Requirements for the spar stub that holds a detachable outer wing panel:
- It stays bonded in the panel, through three plywood ribs: 1.5, 140 and 275 mm outboard of the joint, each 3 mm thick.
- Inboard it slides by hand into a fixed tube of bare 7075-T6 aluminium with a 30.4 mm bore, up to 275 mm deep.
- It carries 104 N·m at the joint when the aircraft pulls 4 g.
- An M4 screw enters from below, 255 mm inboard of the joint, and threads into a turned nut bonded inside the stub's end.
- Crews rig and derig it on every outing, on dusty strips.

Each aircraft has one a side, so four are made a year.

The joint sees the largest moment, and the stub has to stay slim enough for the 30.4 mm bore. I choose tube of 30 × 1.5 mm in 7075-T6. Its section modulus is 912 mm³, so 104 N·m gives 114 MPa, less than a quarter of yield. The hard alloy also scratches less than a soft one, but bare aluminium can seize on aluminium, even when it is clean. So before each rigging the dust has to be wiped off both tubes, and the stub rubbed with dry wax.

The length is 551.5 mm: 275 inboard, and outboard just through the third rib. Over 275 mm the moment becomes a pair of forces of about 380 N. The 0.4 mm of play lets the panel rock by about 0.4 / 275, or 1.5 mm a metre out.

The only machining is a 4.5 mm hole through the lower wall, 20 mm from the inner end. Almost no bending remains there, so the hole costs no strength.

CAD program (CadQuery, mm):

```python
"""Wing joiner: y runs outboard from its inner end, so the joint is at y = 275; z is up.

JOINT_Y, LOCK_Y and JOINER_Y are measured from the aircraft's middle.
"""

import cadquery as cq

PLY = 3
CLEAR = {3: 3.4, 4: 4.5, 5: 5.5, 6: 6.6}  # clearance holes
JOINT_Y = 560
JOINER = (30, 1.5)
JOINER_IN = 275
LOCK_Y = JOINT_Y - JOINER_IN + 20


def extent(pair):
    return pair[1] - pair[0]


def make_tube(section, length):
    """Along y, from y = 0."""
    return (
        cq.Workplane("XZ")
        .circle(section[0] / 2)
        .circle(section[0] / 2 - section[1])
        .extrude(-length)
    )


JOINER_Y = (JOINT_Y - JOINER_IN, JOINT_Y + JOINER_IN + PLY / 2)

lock_hole = (
    cq.Workplane("XY")
    .center(0, LOCK_Y - JOINER_Y[0])
    .circle(CLEAR[4] / 2)
    .extrude(-JOINER[0])
)
joiner = make_tube(JOINER, extent(JOINER_Y)).cut(lock_hole)

result = joiner
```
